Driven pulley for a robot's wrist, on the hollow input shaft of a reducer. Datum: the shaft's end face, outboard positive.

- Shaft: Ø34 outside, bore 21 mm, six M3 threads on Ø27.5.
- The reducer's fixed housing begins at −6 mm.
- A fixed cover lies at +10.5 mm.
- Belt: HTD 5M, 9 mm wide, its middle at +1.5 mm.
- The motor's pulley has 30 teeth, and flanges that guide the belt 11 mm apart. The ratio is 1:1.
- Peak torque 1.9 N m, at up to 3,600 rpm. Low inertia helps.
- 600 a year.

A 1:1 ratio means 30 teeth. The belt's middle lies almost at the shaft's end, so the toothed rim has to straddle it: it runs from −4 to +7 mm, 11 mm wide, and stays 2 mm clear of the housing.

The part that reaches back over the shaft is bored to Ø34 and centres the pulley. Between that bore and the bottom of the grooves 4.1 mm of metal remain, plenty for a belt pull of 1.9 / 0.0239 = 80 N.

A web 6 mm thick takes the six M3 screws. It lies 1 mm below the rim, in a recess of Ø36, so the 3 mm heads end at +9 and clear the cover by 1.5 mm. The pulley has no flanges, as the motor's pulley guides the belt.

It is turned from 6061-T6, and the grooves are then milled.

The model, in build123d:

```python
"""J5 pulley."""

import math
from collections import namedtuple
from build123d import *

LEAD = 0.5  # lead-in of seats and spigots
CLEARANCE = {3: 3.4, 4: 4.5, 5: 5.5, 6: 6.6, 8: 9, 10: 11, 12: 13.5}
COUNTERBORE = {3: 6.5, 4: 8, 5: 10, 6: 11, 8: 15, 10: 18}
WAYS = {"+X": (1, 0, 0), "-X": (-1, 0, 0), "+Y": (0, 1, 0), "-Y": (0, -1, 0), "+Z": (0, 0, 1), "-Z": (0, 0, -1)}
Screws = namedtuple("Screws", "places size length grip past washer", defaults=[0, (0, 0, 0)])


def at(point, way):
    """A frame at the point whose z looks the given way."""
    return Plane(origin=point, x_dir=(0, 1, 0) if way[1] == "X" else (1, 0, 0), z_dir=WAYS[way]).location


def ring(place, circle, count, start=0):
    return [place * Rot(0, 0, start + 360 * k / count) * Pos(circle / 2, 0, 0) for k in range(count)]


def up(place, height):
    return place * Pos(0, 0, height)


J5_FLANGE_T = 8
J5_INPUT_D = 34
J5_INPUT = 31.5
J5_INPUT_CIRCLE = 27.5
J5_BORE = 21
BELT_PITCH = 5
BELT_LAND = 0.57
GROOVE_R, GROOVE_DEPTH, GROOVE_TIP, GROOVE_MOUTH = 1.6, 2.2, 0.5, 2.15  # HTD 5M: radii of bottom and tips, middle to a tip's centre
J5_TEETH = 30
PULLEY_START, PULLEY_HUB, PULLEY_FLANGE, PULLEY_FACE = 9, 7, 1.5, 11  # on the motor's shaft
BELT_PLANE = PULLEY_START + PULLEY_HUB + PULLEY_FLANGE + PULLEY_FACE / 2
J5_PULLEY_WEB, J5_PULLEY_RECESS = 6, 36  # the screws' heads lie in the recess


def pitch_radius(teeth):
    return teeth * BELT_PITCH / (2 * math.pi)


FORK_HALF = 76
CHEEK_SEAT = 48
J5_MOTOR_X = 66
CHEEKS = [at((FORK_HALF, 0, 0), "+X"), at((-FORK_HALF, 0, 0), "+X") * Rot(180, 0, 0)]
J5_UNIT, STUB = [up(cheek, CHEEK_SEAT - FORK_HALF) for cheek in CHEEKS]
J5_PULLEY_SEAT = up(J5_UNIT, J5_FLANGE_T + J5_INPUT)
J5_PULLEY_SCREWS = Screws(ring(J5_PULLEY_SEAT, J5_INPUT_CIRCLE, 6), 3, 10, J5_PULLEY_WEB)


def tangents(discs, inset=0):
    """Each disc (x, y, r) of an anticlockwise outline, with the angles at which the outline meets and leaves it; r < 0 is a hollow."""
    discs = [(x, y, r - inset) for x, y, r in discs]
    normals = []
    for (x0, y0, r0), (x1, y1, r1) in zip(discs, discs[1:] + discs[:1]):
        normals.append(math.atan2(y1 - y0, x1 - x0) - math.acos((r0 - r1) / math.hypot(x1 - x0, y1 - y0)))
    return [(x, y, r, normals[k - 1], normals[k]) for k, (x, y, r) in enumerate(discs)]


def outline(discs, inset=0):
    """The face that a band drawn round the discs encloses."""
    if len(discs) == 1:
        x, y, r = discs[0]
        return Face(Wire.make_circle(r - inset, Plane.XY.shift_origin((x, y, 0))))
    arcs = []
    for x, y, r, a, b in tangents(discs, inset):
        turn = (b - a) % math.tau if r >= 0 else -((a - b) % math.tau)
        arcs.append([(x + r * math.cos(t), y + r * math.sin(t)) for t in (a, a + turn / 2, b)])
    edges = []
    for arc, following in zip(arcs, arcs[1:] + arcs[:1]):
        if math.dist(arc[0], arc[2]) > 1e-6:
            edges.append(Edge.make_three_point_arc(*arc))
        edges.append(Edge.make_line(arc[2], following[0]))
    return Face(Wire(edges))


def prism(plane, discs, low, high, inset=0):
    return Solid.extrude(plane.offset(low) * outline(discs, inset), plane.z_dir * (high - low))


def turned(profile, place=Location()):
    """A solid of revolution about the place's z, through (radius, z) corners."""
    return Solid.revolve(Face(Wire.make_polygon([(r, 0, z) for r, z in profile])), 360, Axis.Z).moved(place)


def barrel(place, d, low, high):
    return turned([(0, low), (d / 2, low), (d / 2, high), (0, high)], place)


def drill(places, d, depth, above=0):
    add([barrel(place, d, -depth, above) for place in places], mode=Mode.SUBTRACT)


def clear(screws, counterbore=0):
    """Clearance holes through what the screws clamp, counterbored so far above their heads' seats."""
    seats = [up(place, screws.grip) for place in screws.places]
    drill(seats, CLEARANCE[screws.size], screws.grip + 1, 1)
    if counterbore:
        drill(seats, COUNTERBORE[screws.size], 0, counterbore)


def within(frame, screws):
    """The same screws, seen from a piece that lies at that frame."""
    return screws._replace(places=[frame.inverse() * place for place in screws.places])


def lathed(profile):
    """Revolves (radius, z) corners about z."""
    with BuildSketch(Plane.XZ) as section:
        Polygon(*profile, align=None)
    revolve(section.sketch, axis=Axis.Z)


def broken(profile, *corners, size=LEAD):
    """The profile with those corners chamfered."""
    out = []
    for k, p in enumerate(profile):
        near = (profile[k - 1], profile[(k + 1) % len(profile)])
        out += [tuple(a + (b - a) * size / math.dist(p, q) for a, b in zip(p, q)) for q in near] if k in corners else [p]
    return out


def pulley_radius(teeth):
    return pitch_radius(teeth) - BELT_LAND


def belt_groove(teeth):
    """An HTD 5M groove on +x: a tip, the round bottom, the other tip, and three corners in the air."""
    rim = pulley_radius(teeth)
    tip = math.sqrt((rim - GROOVE_TIP) ** 2 - GROOVE_MOUTH**2)
    air = (tip + 1.1 * GROOVE_TIP, GROOVE_MOUTH + GROOVE_TIP / 2)
    return [(tip, GROOVE_MOUTH, -GROOVE_TIP), (rim - GROOVE_DEPTH + GROOVE_R, 0, GROOVE_R), (tip, -GROOVE_MOUTH, -GROOVE_TIP), (air[0], -air[1], 0), (rim + 1, 0, 0), (*air, 0)]


def belt_grooves(teeth, low, width):
    groove = prism(Plane.XY, belt_groove(teeth), low, low + width)
    add([Rot(0, 0, 360 * k / teeth) * groove for k in range(teeth)], mode=Mode.SUBTRACT)


J5_PULLEY_LOW = J5_MOTOR_X + BELT_PLANE - PULLEY_FACE / 2 - J5_PULLEY_SEAT.position.X
J5_PULLEY_HIGH = J5_PULLEY_LOW + PULLEY_FACE
J5_PULLEY = broken([(J5_BORE / 2, 0), (J5_INPUT_D / 2, 0), (J5_INPUT_D / 2, J5_PULLEY_LOW), (pulley_radius(J5_TEETH), J5_PULLEY_LOW), (pulley_radius(J5_TEETH), J5_PULLEY_HIGH),
                    (J5_PULLEY_RECESS / 2, J5_PULLEY_HIGH), (J5_PULLEY_RECESS / 2, J5_PULLEY_WEB), (J5_BORE / 2, J5_PULLEY_WEB)], 2)

with BuildPart() as pulley:
    lathed(J5_PULLEY)
    belt_grooves(J5_TEETH, J5_PULLEY_LOW, PULLEY_FACE)
    clear(within(J5_PULLEY_SEAT, J5_PULLEY_SCREWS))

result = pulley.part
```
